Four small light sensors show a weeding gantry where the sun is; they sit in the corners of two upright card vanes that cross at right angles, and this piece is the foot under them. From the vanes' crossing point: each vane is 64 mm wide, 108 mm high and 2 mm thick. The foot is glued to the flat top of a plywood arm, 62 mm wide, which ends 7 mm short of the crossing point. A computer case stands 37 mm from that point on the arm's side. Vanes and sensors weigh about 30 g. The arm moves slowly, in dry weather, and one foot is needed a year.

With 30 g on it, the foot needs a flat glue face and almost no weight. I cut it by laser from 2 mm card, the same sheet as the vanes, so all three pieces come from one job and glue well to each other.

It is a plain square of 64 x 64 mm. The vanes then stand on it over their full width, and its edges give a line to set them square by. No slots are needed: the crossed vanes keep each other upright while the glue dries.

The arm ends before the middle, so only a strip 25 mm long is glued to it and 39 mm overhang. With about 0.3 N on it, 2 mm card carries that. On the other side, 5 mm remain to the computer case.

The model, in CadQuery:

```python
"""Tracker base."""

import cadquery as cq

CARD = 2
TRACKER_WIDTH = 64

length = TRACKER_WIDTH
width = TRACKER_WIDTH
thickness = CARD

result = cq.Workplane("XY").rect(length, width).extrude(thickness)
```
